- Carries the wheel of a worm gear and drives a chain sprocket. Datum: the wheel's mid-plane, plus toward the sprocket.
- Wheel: bore 27, hub 28 long, keyway 6.4 wide reaching 16.9 from the axis. It goes on from the plus end.
- Two tapered bearing cones, bore 25.4, 14.26 wide, backs at ±44.86.
- A loose spacer, 25.5 bore and 31.75 outside, fills +14 to +44.86.
- Two seals for a 25.4 shaft run from +60 to +72.7; the cover ends at +74.7.
- Sprocket: 25.4 bore, 1/4 in key, hub up to 35 long.
- 90 N·m, either direction; chain pull 2,000 N at +100; 2,120 N across the shaft at the wheel.
- 4,000 a year.

Wheel, spacer and cones go on from the ends, so the diameters step down from one collar. The collar is 31.75 across and fills −44.86 to −14. It locates the wheel on one side and the rear cone on the other.

The wheel's seat is 27.04, a 0.04 press. Its first 6 are a free pilot, so the keyway finds the key before the fit bites. A Woodruff seat 6.3 deep holds that key. The cone journals are 25.43. Ahead of the front one the shaft is 25.38, so that cone and the sprocket slide along it freely.

C45 is enough. At a 24.83 relief groove, the weakest section where the moments are high, the moments of chain, mesh and wheel side force, added at their peaks, give 161 N·m / 1,503 mm³ = 107 MPa, with 30 MPa of torsion.

The shaft ends at +124, which leaves 49.3 outside the cover. The sprocket's keyway is 42 long, room for the 35 hub. Journals and seal track are ground between centres.

CAD program (FreeCAD, mm):

```python
"""Output shaft. Wheel and cones are pressed on, and each passes freely to its own seat. The wheel's seat begins with a pilot, so that the key enters before the fit bites."""

import math
import FreeCAD as App
import Part
from FreeCAD import Vector

WHEEL_HUB = 28
OUT_BEARING = (25.4, 13.65, 14.26, 9.53, 15)  # 07100/07196: bore, mean width as fitted (sold as 13.5 +0.2), cone, cup, race angle
WOODRUFF_D = 22.2
WOODRUFF_DEPTH = 6.3
PRESS = 0.03
SNUG = 0.02
LEAD_IN = 0.5
OUT_D, OUT_END, END_CHAMFER, CENTRE_D = 25.4, 124, 1.5, 5.5
OUT_KEY = 6.35
OUT_KEY_DEPTH = 3.6
OUT_KEY_LENGTH = 42
WHEEL_BORE, WHEEL_PRESS, WHEEL_PILOT = 27, 0.04, 6
SPACER_D = 31.75
SPACER_LENGTH = 30.86
RELIEF = 2
RELIEF_DEPTH = 0.3
OUT_SHOULDER = WHEEL_HUB / 2 + SPACER_LENGTH


def tan(degrees):
    return math.tan(math.radians(degrees))


def turned(corners):
    """A solid of revolution about z through corners (diameter, z)."""
    points = [Vector(d / 2, 0, z) for d, z in corners]
    profile = Part.Face(Part.makePolygon(points + points[:1]))
    return profile.revolve(Vector(0, 0, 0), Vector(0, 0, 1), 360)


CENTRE_DEPTH = CENTRE_D / 2 / tan(30)
OUT_JOURNAL_END = OUT_SHOULDER + OUT_BEARING[2]


def relief(d, shoulder, way):
    """Corners of a grinding relief, from the shoulder outward."""
    low = d - 2 * RELIEF_DEPTH
    return [(low, shoulder), (low, shoulder + way * RELIEF), (d, shoulder + way * RELIEF)]


def keyseat(width, depth, d, start, end):
    """An end-milled keyway, round at start and open at the shaft's end."""
    x, r = d / 2 - depth, width / 2
    left, right = Vector(x, -r, start + r), Vector(x, r, start + r)
    arc = Part.Arc(left, Vector(x, 0, start), right).toShape()
    sides = Part.makePolygon([right, Vector(x, r, end + width), Vector(x, -r, end + width), left])
    return Part.Face(Part.Wire([arc] + sides.Edges)).extrude(Vector(width, 0, 0))


WOODRUFF_X = WHEEL_BORE / 2 - WOODRUFF_DEPTH + WOODRUFF_D / 2
WHEEL_SEAT_D, WHEEL_SEAT_END = WHEEL_BORE + WHEEL_PRESS, WHEEL_HUB / 2 - LEAD_IN
WHEEL_PILOT_D, WHEEL_PILOT_Z = WHEEL_BORE - 2 * SNUG, WHEEL_SEAT_END - WHEEL_PILOT

seat, slip, collar = OUT_D + PRESS, OUT_D - SNUG, -WHEEL_HUB / 2
shaft = turned([
    (0, CENTRE_DEPTH - OUT_JOURNAL_END),
    (CENTRE_D, -OUT_JOURNAL_END),
    (seat - 2 * LEAD_IN, -OUT_JOURNAL_END),
    (seat, LEAD_IN - OUT_JOURNAL_END),
    *reversed(relief(seat, -OUT_SHOULDER, -1)),
    (SPACER_D, -OUT_SHOULDER),
    (SPACER_D, collar),
    *relief(WHEEL_SEAT_D, collar, 1),
    (WHEEL_SEAT_D, WHEEL_PILOT_Z),
    (WHEEL_PILOT_D, WHEEL_PILOT_Z),
    (WHEEL_PILOT_D, WHEEL_SEAT_END),
    *relief(seat, WHEEL_SEAT_END, 1),
    (seat, OUT_JOURNAL_END),
    (slip, OUT_JOURNAL_END),
    (slip, OUT_END - END_CHAMFER),
    (slip - 2 * END_CHAMFER, OUT_END),
    (CENTRE_D, OUT_END),
    (0, OUT_END - CENTRE_DEPTH),
])
woodruff = Part.makeCylinder(
    WOODRUFF_D / 2, OUT_KEY, Vector(WOODRUFF_X, -OUT_KEY / 2, 0), Vector(0, 1, 0)
)

result = (
    shaft
    .cut(keyseat(OUT_KEY, OUT_KEY_DEPTH, OUT_D, OUT_END - OUT_KEY_LENGTH, OUT_END))
    .cut(woodruff)
)
Part.show(result)
```
